The two formed ASA halves of a drone's fuselage meet edge to edge along the belly. A butt joint in a 1.2 mm skin has almost no glue area, so this stretch of seam needs backing from inside.

- Seam: in the middle plane, from a bulkhead's rear face at 287 mm behind the nose to 367, where the belly turns up into a flat seat.
- Inner skin along the seam: height above the ground 162.4 at 287 and 161.1 at 360; flat within 0.1 mm for 8 mm to each side.
- Load: up to 35 N pulling the halves apart in a hard landing.
- Air from -10 to 40 °C; the joint must not be strained by heat.
- It goes in before the second half closes.
- 200 a year, as light as possible.

Glue area is what the seam lacks, so I lap it with a strip 16 mm wide, half on each side. Over 73 mm that gives about 580 mm² on each half, and 35 N makes only 0.06 MPa.

PA12 grows with heat nearly as ASA does, so the bond isn't sheared by the seasons; a carbon or laminate strip would hold still while the skin moved. Sintering gives the belly's gentle slope and curve directly, without a tool. The strip is just under 1.2 mm thick, like the skin it joins, and lies 0.15 mm inside it to leave room for adhesive.

It starts against the bulkhead, which places it, and ends at 360, 7 mm before the belly turns up, so it never rides on the bend.

The part in CadQuery (millimetres):

```python
"""Front belly strap."""

import math
import cadquery as cq

PLATE = 2
HULL_WALL = 1.2
FRAME_DEPTH = HULL_WALL + 0.12  # bonded frames lie so far under the skin
THRUST_Z = 197  # axis of the tail cone and the pusher
CONE_R = 18
HULL = [  # x, half width, belly, back, height of the widest line
    (0, 0, 205, 205, 205), (8, 11, 195, 215, 205), (25, 22, 189, 228, 208), (60, 39, 181, 249, 213),
    (110, 56, 173, 274, 219), (180, 74, 166, 303, 225), (260, 88, 162, 327, 228), (350, 97, 160, 344, 228),
    (440, 101, 159, 350, 225), (530, 100, 159, 344, 223), (620, 92, 159, 328, 219), (700, 79, 160, 309, 215),
    (800, 60, 162, 284, 210), (900, 45, 164, 261, 205), (1000, 34, 167, 242, 201), (1120, 27, 170, 226, 198),
    (1250, 22, 175, 219, THRUST_Z), (1350, CONE_R, THRUST_Z - CONE_R, THRUST_Z + CONE_R, THRUST_Z),
    (1420, CONE_R, THRUST_Z - CONE_R, THRUST_Z + CONE_R, THRUST_Z)]
BELLY_FULLNESS = [(0, 2), (180, 2.4), (650, 2.4), (1000, 2), (1420, 2)]  # 2 is an ellipse
BATTERY_BULKHEAD_X = 285
SEAM_STRAP = (16, 1.2)  # laps the seam from inside
LEG_X = 398
LEG_SEAT = 36


def between(rows, x, key=float):
    """The row at x, on curves that pass through the given rows and never overshoot them."""
    us = [key(r[0]) for r in rows]
    k = min(max(sum(u <= key(x) for u in us) - 1, 0), len(rows) - 2)
    h = us[k + 1] - us[k]
    t, row = (key(x) - us[k]) / h, [x]
    for i in range(1, len(rows[0])):
        before, here, after = ((rows[j + 1][i] - rows[j][i]) / (us[j + 1] - us[j]) for j in (max(k - 1, 0), k, min(k + 1, len(rows) - 2)))
        p, q = (2 * a * here / (a + here) if a * here > 0 else 0 for a in (before, after))
        row.append((1 + 2 * t) * (1 - t) ** 2 * rows[k][i] + t * t * (3 - 2 * t) * rows[k + 1][i] + h * t * (1 - t) * ((1 - t) * p - t * q))
    return row


def steps(a, b, count):
    return [a + (b - a) * k / (count - 1) for k in range(count)]


def band(x, one, other):
    """The outline at x between two splines that run the same way."""
    parameters = list(range(len(one)))
    return (
        cq.Workplane("YZ", origin=(x, 0, 0))
        .spline(one, parameters=parameters)
        .lineTo(*other[-1])
        .spline(other[-2::-1], parameters=parameters, includeCurrent=True)
        .close()
        .val()
    )


def oval(half, low, high, mid, angle, full=2):
    """(y, z) on an egg-shaped section; angle 0 is its widest line."""
    c, s = math.cos(angle), math.sin(angle)
    r = (abs(c) ** full + abs(s) ** full) ** (-1 / full) if s < 0 else 1
    return half * c * r, mid + s * r * (high - mid if s > 0 else mid - low)


def hull_point(x, degrees, depth):
    """(y, z) of a point of the fuselage's section at x, lying depth under the skin."""
    def skin(x, a):
        return cq.Vector(x, *oval(*between(HULL, x, math.sqrt)[1:], math.radians(a), between(BELLY_FULLNESS, x)[1]))

    normal = (skin(x, degrees + 0.5) - skin(x, degrees - 0.5)).cross(skin(x + 0.1, degrees) - skin(x - 0.1, degrees)).normalized()
    point = skin(x, degrees) - cq.Vector(0, normal.y, normal.z) * (depth / (1 - normal.x ** 2))
    return point.y, point.z


x0 = BATTERY_BULKHEAD_X + PLATE
x1 = LEG_X - LEG_SEAT - 2
angle = -90

width, thick = SEAM_STRAP
sections = []
for x in steps(x0, x1, 9):
    spread = math.degrees(math.asin(width / 2 / between(HULL, x, math.sqrt)[1]))
    faces = ([hull_point(x, a, FRAME_DEPTH + depth) for a in steps(angle - spread, angle + spread, 5)] for depth in (0.03, thick))
    sections.append(band(x, *faces))

result = cq.Workplane(obj=cq.Solid.makeLoft(sections))
```
